Design a robot's elbow housing, 150 a year. Keep it light: the shoulder lifts it.

Datum: elbow axis along y; x forward, z up; mm.

- Elbow reducer: face y -70, looking -y; spigot 160 x 20; twelve M8 on 175.
- Its motor: face y -32, looking +y; pilot 95; four M8 on 115. Grease lies between them.
- Roll axis: along x, z 130. Reducer face x 249, body 90, twelve M4 on 102. Rear bearing 37 outside, x 35 to 42.
- Roll motor: rear face x 28, y 52, z 130; pilot 50; four M4 on 70.
- Wire feeder: face z 202; M8 at x 78/112, y -14/19.
- Side cover: y 62; M4 at (x, z) = (-99, 0), (-70, -70), (0, -99), (110, -55.5), (197, 20), (170, 78), (70, 78) and (-27, 78).
- Hood behind the barrel: face x 28; M4 at (y, z) = (-34, 128), (-8, 176), (11, 176) and (26, 176). Cables pass up into it by a 26 hole in the tub's top, at x -22, y 14.
- In the tub, on y -30: junction board, M3 at x 110/166, z 8/56; power plug, M4 at x 80, z -24, with a 3 mm peg at x 87; earth, M5 at x 88, z 14.
- Zero setting: elbow, an 8 mm pin into y -70 at x 49.9, z 106.9; roll, a 6 mm key in the barrel's front rim, at y 0, z 192.
- Stop pins, 20 diameter, 36 deep from y -70, at (x, z) = (170, 42) and (92, 166). Each bends at 530 N m.
- Harness hole: 26, at x 122, z -26.

Peak torque: elbow 600 N m, roll 60. Spatter, dust.

Two drives cross here, each with its own grease, and the shoulder must lift the housing. One hollow aluminium casting does this with few joints. At 150 a year a sand mould with two cores suits, in A356.

One core shapes a tub round the elbow motor, open toward the side cover, with walls of about 11 mm, but only 5 mm where the barrel's hollow passes over it. The other hollows a 138 mm barrel round the roll axis. A web joins tub and barrel, and a raised pad on the barrel takes the feeder.

A 14 mm wall separates the elbow motor from its reducer, with 4 mm of grease room under the reducer's spigot. The motor's four screw holes run through this wall into the grease, outside the pilot's O-ring, so threadlocker must seal their threads. Threaded ports drain and vent that room, and others let the roll drive's grease in and out.

The stop pins sit in 52 mm bosses. The rear seat would break into the barrel's hollow, so the core leaves a boss behind it.

Walls have 1.5 degrees of draft, and machined faces get 3 mm of stock. Milling from five sides then sets all the bores from one another.

The model, in build123d:

```python
"""Elbow housing."""

import functools
import math
from collections import namedtuple
from build123d import *

X, Y, Z = Vector(1, 0, 0), Vector(0, 1, 0), Vector(0, 0, 1)
PITCH = {3: 0.5, 4: 0.7, 5: 0.8, 6: 1, 8: 1.25, 10: 1.5, 12: 1.75, 16: 2, 18: 1, 22: 1.5}  # ISO metric coarse; M18 and M22 fine
DRAFT = 1.5
STOCK = 3  # on cast faces that are machined
LEAD = 0.5  # lead-in chamfer
ORIGIN_PIN = 8
ORIGIN_KEY = 6
Cut = namedtuple("Cut", "kind spots out d depth more", defaults=[None])  # out: the way out of the metal


def polar(r, angle, about=(0, 0)):
    return about[0] + r * math.cos(math.radians(angle)), about[1] + r * math.sin(math.radians(angle))


def facing(at, out, turn=0):
    """The place at a point whose z axis looks along out."""
    across = Y if abs(out.X) > 0.9 else X
    return Plane(Vector(at), x_dir=across - out * across.dot(out), z_dir=out).location * Rot(0, 0, turn)


def ring(centre, out, circle, count, start=0):
    return [(facing(centre, out) * Pos(*polar(circle / 2, start + 360 * k / count))).position for k in range(count)]


def at_x(x, spots):
    return [Vector(x, y, z) for y, z in spots]


def at_y(y, spots):
    return [Vector(x, y, z) for x, z in spots]


def at_z(z, spots):
    return [Vector(x, y, z) for x, y in spots]


def grid(us, vs):
    return [(u, v) for u in us for v in vs]


def oblong(u0, u1, v0, v1, r=0):
    return [(u, v, r) if r else (u, v) for u, v in ((u0, v0), (u1, v0), (u1, v1), (u0, v1))]


def holes(spots, out, d, depth):
    return Cut("drill", spots, out, d, depth)


def sinks(spots, out, d, height):
    """Counterbores or spot faces, by the middles of their floors."""
    return Cut("sink", [Vector(p) + out * height for p in spots], out, d, height)


def taps(spots, out, m, depth, through=False):
    return Cut("tap", spots, out, m, depth, through)


def reamed(spots, out, d, depth, through=False):
    return Cut("ream", spots, out, d, depth, through)


def seat(mouth, out, d, depth):
    """A fitting bore with a lead-in."""
    return Cut("seat", [mouth], out, d, depth)


def recess(mouth, out, d, depth):
    return Cut("recess", [mouth], out, d, depth)


def pad(floor, out, d, height=2 * STOCK):
    """A round face, cleared to that height."""
    return Cut("pad", [Vector(floor) + out * height], out, d, height)


def flat(floor, out, size, height=2 * STOCK, corner=11):
    """An oblong face or window, cleared to that height."""
    return Cut("flat", [Vector(floor) + out * height], out, 2 * corner, height, size)


def gland(mouth, out, motor):
    """Round a motor's pilot, for an O-ring of 2 mm cord that its flange squeezes by 20%."""
    return recess(mouth, out, motor.pilot + 5.4, 1.6)


def origin_hole(mouth, out, depth, through=False, d=ORIGIN_PIN):
    """One of a pair that lies along a joint's axis. One ground pin passes both only when the axis stands at zero, and the encoder is set there."""
    return reamed([mouth], out, d, depth, through)


def origin_slot(floor, out, size, height):
    """One of a pair across a joint's seam, which one ground key enters only at zero."""
    return flat(floor, out, size, height, ORIGIN_KEY / 2)


def grease_ports(name, centre, room, **ports):
    """Threads for an inlet, a vent or a drain, each (way out, radius of its mouth), drilled on into a round grease room."""
    cuts = {}
    for word, (out, r) in ports.items():
        cuts[f"{name} {word}"] = taps([Vector(centre) + out * r], out, 8 if word == "drain" else 6, 9)
        cuts[f"{name} {word} way"] = holes([Vector(centre) + out * (r - 9)], out, 4, r - 8 - room / 2)
    return cuts


def about_y(angle):
    """A way square to the y axis, that many degrees up from x."""
    x, z = polar(1, angle)
    return Vector(x, 0, z)


ELBOW_OFFSET = 130
RANGE = {"swing": (-170, 170), "shoulder": (-90, 165), "elbow": (-180, 85), "roll": (-270, 270), "bend": (-110, 130),
         "twist": (-400, 400), "near tilt": (-180, 180), "far tilt": (-180, 180)}  # about y, positive is downward
Servo = namedtuple("Servo", "square flange pilot pilot_h circle m screws shaft shaft_l key key_l stator brake encoder socket")
SERVO_1000 = Servo(100, 10, 95, 3, 115, 8, 4, 19, 55, 6, 35, 108, 27, 28, 20)  # 3.18 N m, 9.55 peak, 5000 rpm
SERVO_200 = Servo(60, 6, 50, 3, 70, 4, 4, 11, 30, 4, 20, 52, 29, 16, 7)  # 0.64 N m, 1.91 peak, 5000 rpm
Cycloid = namedtuple("Cycloid", "od flange pilot pilot_h face carrier circle m screws out_circle out_m out_screws")
CYCLOID_ELBOW = Cycloid(190, 24, 160, 20, 45, 138, 175, 8, 12, 104, 10, 8)
SEAT_ROOM, MOTOR_WALL = 4, 14  # grease room under a reducer, and the wall between it and the motor
Wave = namedtuple("Wave", "od flange circle m screws body depth face out_d out_circle out_screws shaft bore tail")
WAVE_ROLL = Wave(115, 9, 102, 4, 12, 90, 27.5, 21, 76, 57, 12, 35, 29, 33.5)
STOP_PIN = 20
STOP_SEAT = 36
STOP_BORE = STOP_PIN - 0.025  # to 0.021 over: 0.012 to 0.046 tight on an m6 pin
ARM_Y = -115  # where the elbow reducer's output face meets the upper arm
ELBOW_ORIGIN = (118, 65)
ORIGIN_BOSS = 28
Gear = namedtuple("Gear", "module teeth width bore hub length screw key")
ELBOW_LUGS = (-84, -107)
ELBOW_R, TUB_TOP, TUB_RIM, TUB_WALL = 105, 84, 62, 12
TUB = [(-ELBOW_R, TUB_TOP, 78), (-ELBOW_R, -ELBOW_R, ELBOW_R), (24, -ELBOW_R, 100), (203, -16, 24), (203, TUB_TOP, 20)]
TUB_SCREWS = [(-99, 0), (-70, -70), (0, -99), (110, -55.5), (197, 20), (170, 78), (70, 78), (-27, 78)]
ELBOW_SEAT = ARM_Y + CYCLOID_ELBOW.face
ELBOW_MOTOR_Y = ELBOW_SEAT + CYCLOID_ELBOW.pilot_h + SEAT_ROOM + MOTOR_WALL
BARREL_D, BARREL_BACK, BARREL_FRONT = 138, 28, 266
ROLL_SEAT = 249
ROLL_GEAR = Gear(1, 64, 12, 27, 42, 24, 5, 4)
ROLL_PINION = Gear(1, 40, 14, SERVO_200.shaft, 27, 24, 4, SERVO_200.key)
ROLL_MOTOR_Y = ROLL_GEAR.module * (ROLL_GEAR.teeth + ROLL_PINION.teeth) / 2
ROLL_BORE = 37
FEEDER_PAD_Z, FEEDER_PAD_SCREWS = 202, grid((78, 112), (-14, 19))
JUNCTION_AT = (138, 32)
BOARD_W = 64
BOARD_H = 56
BOARD_SCREWS = grid((4 - BOARD_W / 2, BOARD_W / 2 - 4), (4 - BOARD_H / 2, BOARD_H / 2 - 4))
JUNCTION_SCREWS = [(JUNCTION_AT[0] + u, JUNCTION_AT[1] + v) for u, v in BOARD_SCREWS]
POWER_PLUG_AT, ELBOW_EARTH = (80, -24), (88, 14)  # screws of the power plug, which a peg clocks, and of the earth lead
PLUG_PEG = 7
ELBOW_STOPS = {"front": polar(175, ELBOW_LUGS[0] + RANGE["elbow"][1] + 12.8), "rear": polar(190, ELBOW_LUGS[1] + RANGE["elbow"][0] - 12)}
HOOD_SCREWS = [(-34, 128), (-8, 176), (11, 176), (26, 176)]
TUB_FLOOR = ELBOW_MOTOR_Y - 9
ELBOW_BOSS, ROLL_ORIGIN_R = at_y(ELBOW_SEAT, [polar(*ELBOW_ORIGIN)])[0], 62
HARNESS_ENTRY, HOOD_WAY = Vector(122, TUB_FLOOR, -26), Vector(-22, 14, TUB_TOP)


def roll_at(x, y=0):
    return Vector(x, y, ELBOW_OFFSET)


ELBOW_CUTS = {
    "rim": flat((49, TUB_RIM, -13), Y, (330, 2 * (TUB_TOP + 15))),
    "motor face": pad((0, ELBOW_MOTOR_Y, 0), Y, 138, STOCK + 1),
    "elbow gland": gland((0, ELBOW_MOTOR_Y, 0), Y, SERVO_1000),
    "reducer face": pad((0, ELBOW_SEAT, 0), -Y, 2 * ELBOW_R + 4),
    "reducer seat": seat((0, ELBOW_SEAT, 0), -Y, CYCLOID_ELBOW.pilot, CYCLOID_ELBOW.pilot_h + SEAT_ROOM),
    "motor seat": seat((0, ELBOW_MOTOR_Y - MOTOR_WALL, 0), -Y, SERVO_1000.pilot, MOTOR_WALL + 1),
    "front": pad(roll_at(BARREL_FRONT), X, BARREL_D + 6),
    "roll recess": recess(roll_at(BARREL_FRONT), X, WAVE_ROLL.od + 3, BARREL_FRONT - ROLL_SEAT),
    "roll seat": seat(roll_at(ROLL_SEAT), X, WAVE_ROLL.body, 32),
    "back": flat((BARREL_BACK, 10, 156), -X, (180, 102), 8),
    "roll motor face": flat((BARREL_BACK, ROLL_MOTOR_Y + 4, 119.5), -X, (88, 40), 8),
    "tool way": recess(roll_at(-20), -X, 56, 40),
    "bearing seat": seat(roll_at(BARREL_BACK), -X, ROLL_BORE, MOTOR_WALL + 3),
    "roll motor seat": seat(roll_at(BARREL_BACK, ROLL_MOTOR_Y), -X, SERVO_200.pilot, MOTOR_WALL + 3),
    "roll gland": gland(roll_at(BARREL_BACK, ROLL_MOTOR_Y), -X, SERVO_200),
    "harness entry": recess(HARNESS_ENTRY - Y, -Y, 26, TUB_WALL + 3),
    "feeder pad": flat((95, 0, FEEDER_PAD_Z), Z, (84, 84)),
    "cable way": recess(HOOD_WAY + Z, Z, 26, TUB_WALL + 5),
    "cover screws": taps(at_y(TUB_RIM, TUB_SCREWS), Y, 4, 9),
    "motor screws": taps(ring((0, ELBOW_MOTOR_Y, 0), Y, SERVO_1000.circle, 4, 45), Y, 8, MOTOR_WALL, True),
    "board faces": sinks(at_y(ELBOW_MOTOR_Y + 2, JUNCTION_SCREWS), Y, 11, 3),
    "board posts": taps(at_y(ELBOW_MOTOR_Y + 2, JUNCTION_SCREWS), Y, 3, 7),
    "plug face": sinks(at_y(ELBOW_MOTOR_Y + 2, [POWER_PLUG_AT]), Y, 22, 3),
    "plug screw": taps(at_y(ELBOW_MOTOR_Y + 2, [POWER_PLUG_AT]), Y, 4, 7),
    "plug peg": holes(at_y(ELBOW_MOTOR_Y + 2, [polar(PLUG_PEG, 0, POWER_PLUG_AT)]), Y, 3.2, 5),
    "earth face": sinks(at_y(ELBOW_MOTOR_Y + 2, [ELBOW_EARTH]), Y, 28, 3),
    "earth": taps(at_y(ELBOW_MOTOR_Y + 2, [ELBOW_EARTH]), Y, 5, 9),
    "reducer screws": taps(ring((0, ELBOW_SEAT, 0), -Y, CYCLOID_ELBOW.circle, 12, 15), -Y, 8, 18),
    "roll screws": taps(ring(roll_at(ROLL_SEAT), X, WAVE_ROLL.circle, WAVE_ROLL.screws), X, 4, 9),
    "roll motor screws": taps(ring(roll_at(BARREL_BACK, ROLL_MOTOR_Y), -X, SERVO_200.circle, 4, 45), -X, 4, 9),
    "hood screws": taps(at_x(BARREL_BACK, HOOD_SCREWS), -X, 4, 9),
    "feeder screws": taps(at_z(FEEDER_PAD_Z, FEEDER_PAD_SCREWS), Z, 8, 13),
    "roll inlet": taps([roll_at(130, -BARREL_D / 2 - 1)], -Y, 6, 21, True),
    "roll drain": taps([roll_at(96, BARREL_D / 2)], Y, 8, 20, True),
    "knock-out": holes(at_y(ELBOW_SEAT - STOCK, [ELBOW_STOPS["front"]]), -Y, 8, STOP_SEAT + 10),  # behind the stop's pin; it also holds the casting for milling
    "boss face": pad(ELBOW_BOSS, -Y, ORIGIN_BOSS + 4),
    "elbow origin": origin_hole(ELBOW_BOSS, -Y, 16),
    "roll origin": origin_slot(roll_at(BARREL_FRONT - 8) + Z * ROLL_ORIGIN_R, Z, (26, ORIGIN_KEY), 8),
    **grease_ports("elbow", (0, ELBOW_MOTOR_Y - MOTOR_WALL - SEAT_ROOM / 2, 0), CYCLOID_ELBOW.pilot, drain=(about_y(210), ELBOW_R - 2.5), vent=(-X, ELBOW_R - 2.5)),
}
for name, point in zip(ELBOW_STOPS, at_y(ELBOW_SEAT, ELBOW_STOPS.values())):
    ELBOW_CUTS |= {f"{name} stop face": pad(point, -Y, 52), f"{name} stop": seat(point, -Y, STOP_BORE, STOP_SEAT)}
HOOD_Y = (-26, 88)


def outline(corners, inset=0):
    """A polygon (u, v, corner radius), listed anticlockwise, with its edges moved inward by inset."""
    ends = []
    for before, here, after in zip(corners[-1:] + corners[:-1], corners, corners[1:] + corners[:1]):
        corner = Vector(*here[:2])
        a, b = (corner - Vector(*before[:2])).normalized(), (Vector(*after[:2]) - corner).normalized()
        turn = math.atan2(a.cross(b).Z, a.dot(b))
        corner += (Z.cross(a) + Z.cross(b)) * (inset / (1 + a.dot(b)))
        r = max(here[2] - math.copysign(1, turn) * inset, 1) if len(here) > 2 else 0
        leg = r * math.tan(abs(turn) / 2)
        ends.append((corner - a * leg, corner + (b - a).normalized() * (math.hypot(r, leg) - r), corner + b * leg))
    edges = []
    for here, after in zip(ends, ends[1:] + ends[:1]):
        if (here[2] - here[0]).length > 1e-6:
            edges.append(Edge.make_three_point_arc(*here))
        if (after[0] - here[2]).length > 1e-6:
            edges.append(Edge.make_line(here[2], after[0]))
    return upward(Face(Wire(edges)))


def upward(face):
    return face if face.normal_at().Z > 0 else -face


def disc(d, at=(0, 0)):
    return Face(Wire.make_circle(d / 2, Plane((*at, 0))))


def side(y):
    """The plane across y on which (u, v) is (x, z)."""
    return Plane.XZ.offset(-y)


def mound(face, plane, height, edge=0, draft=DRAFT):
    """A drafted solid that rises from a plane (or sinks, if height is negative), its far edge rounded."""
    way = plane.z_dir * math.copysign(1, height)
    start = plane * face
    with BuildPart() as part:
        extrude(start if start.normal_at().dot(way) > 0 else -start, abs(height), taper=draft)
        if edge:
            fillet(part.faces().sort_by(Axis(plane.origin, way))[-1].edges(), edge)
    return part.part


def spun(line, place=Location()):
    """A solid of revolution from (diameter, z) points; a third number rounds that corner."""
    line = [(d / 2, *rest) for d, *rest in line]
    line = [(0, line[0][1])] * bool(line[0][0]) + line + [(0, line[-1][1])] * bool(line[-1][0])
    return place * Solid.revolve(Plane.XZ * outline(line), 360, Axis.Z)


def tap_drill(m):
    return round(m - PITCH[m], 1)


def cutter(cut):
    """The room that one face, seat or hole takes, below z = 0."""
    d, low = cut.d, -cut.depth
    if cut.kind in ("flat", "slot"):
        w, h = cut.more
        return Solid.extrude(outline(oblong(-w / 2, w / 2, -h / 2, h / 2, d / 2)), Z * low)
    if cut.kind == "keyway":
        return Solid.extrude(outline(oblong(-d / 2, d / 2, -cut.more / 2, cut.more / 2, d / 2)), Z * low)
    if cut.kind == "spigot":
        rim = [(d / 2, low), (cut.more / 2, low), (cut.more / 2, 0), (d / 2 - LEAD, 0), (d / 2, -LEAD)]
        return Solid.revolve(Plane.XZ * outline(rim), 360, Axis.Z)
    if cut.kind == "seat":
        return spun([(d, low), (d, -LEAD), (d + 2 * LEAD, 0)])
    if cut.kind == "countersunk":
        return spun([(d, low), (d, (d - cut.more) / 2), (cut.more + 2, 1)])
    if cut.kind == "tap" and not cut.more:
        core, floor = tap_drill(d), low - 2 * PITCH[d]
        return spun([(0, floor - 0.3 * core), (core, floor), (core, low), (d, low), (d, 0)])
    return spun([(d, low), (d, 0)])


def machine(*cuts):
    """Takes faces, seats and holes off the piece that is being built."""
    drilled = [cut for cut in cuts if cut.kind in ("drill", "tap", "ream", "countersunk")]
    for batch in [[cut] for cut in cuts if cut not in drilled] + [drilled] * bool(drilled):
        add([facing(p, cut.out) * tool for cut, tool in zip(batch, map(cutter, batch)) for p in cut.spots], mode=Mode.SUBTRACT)


@functools.cache
def elbow_skin():
    back, front = BARREL_BACK - STOCK, BARREL_FRONT + STOCK
    with BuildPart() as skin:
        add(mound(outline(TUB), side(0), -TUB_RIM - STOCK))
        add(mound(outline(TUB), side(0), -TUB_FLOOR, 6))
        add(mound(disc(2 * ELBOW_R - 3), side(0), -ELBOW_SEAT + STOCK))
        add(mound(disc(ORIGIN_BOSS + 2, polar(*ELBOW_ORIGIN)), side(-16), -ELBOW_SEAT - 16 + STOCK))
        for stop in ELBOW_STOPS.values():
            add(mound(disc(52, stop), side(-16), -ELBOW_SEAT - 16 + STOCK, 0, 3))
        add(spun([(0, back - 2), (116, back), (BARREL_D, 70), (BARREL_D, 225), (BARREL_D - 4, front), (0, front + 2)], facing(roll_at(0), X)))
        add(mound(outline(oblong(back - 2, 88, TUB_TOP + 4, 170, 12)), side(0), -HOOD_Y[1] - 2, 7))  # over the roll pinion
        for hand in (1, -1):
            add(mound(outline(oblong(40, 200, 70, ELBOW_OFFSET, 12)), side(0), 40 if hand > 0 else -58))  # web between tub and barrel
            add(mound(outline(oblong(62, 128, 170, FEEDER_PAD_Z + STOCK, 4)), side(0), hand * 30))
        add(mound(outline(oblong(36, 86, 40, ELBOW_OFFSET, 12)), side(0), 56))
        add(mound(outline(oblong(34, 84, 70, 100, 6)), side(0), -TUB_RIM + 1))
    return skin.part


@functools.cache
def elbow_cores():
    wall, inner = ELBOW_MOTOR_Y - MOTOR_WALL - STOCK, BARREL_BACK + MOTOR_WALL
    with BuildPart() as tub:
        add(mound(outline(TUB, TUB_WALL - 1), side(0), -ELBOW_MOTOR_Y - STOCK, 3))
        add(mound(outline(TUB, TUB_WALL - 1), side(0), -TUB_RIM - 40))
        add(spun([(149, -110), (154, wall), (87, wall), (89, 0)], facing((0, 0, 0), Y)))
    with BuildPart() as barrel:
        add(spun([(0, inner), (92, inner + 1.5), (100, 70), (100, 125), (104, 145), (104, 205), (84, 222), (84, 315), (0, 317)], facing(roll_at(0), X)))
        add(mound(outline(oblong(inner + 1, 78, ELBOW_OFFSET - 29, ELBOW_OFFSET + 29, 6)), side(0), -ROLL_MOTOR_Y - 28, 3))
        add(mound(disc(36, ELBOW_STOPS["rear"]), side(ELBOW_SEAT), -STOP_SEAT - 5, 3, 3), mode=Mode.SUBTRACT)  # boss behind the stop's seat
    return [tub.part, barrel.part]


skin = elbow_skin()
cores = elbow_cores()
cuts = ELBOW_CUTS

with BuildPart() as part:
    add(skin)
    for core in cores:
        add(core, mode=Mode.SUBTRACT)
    machine(*cuts.values())

result = part.part
```
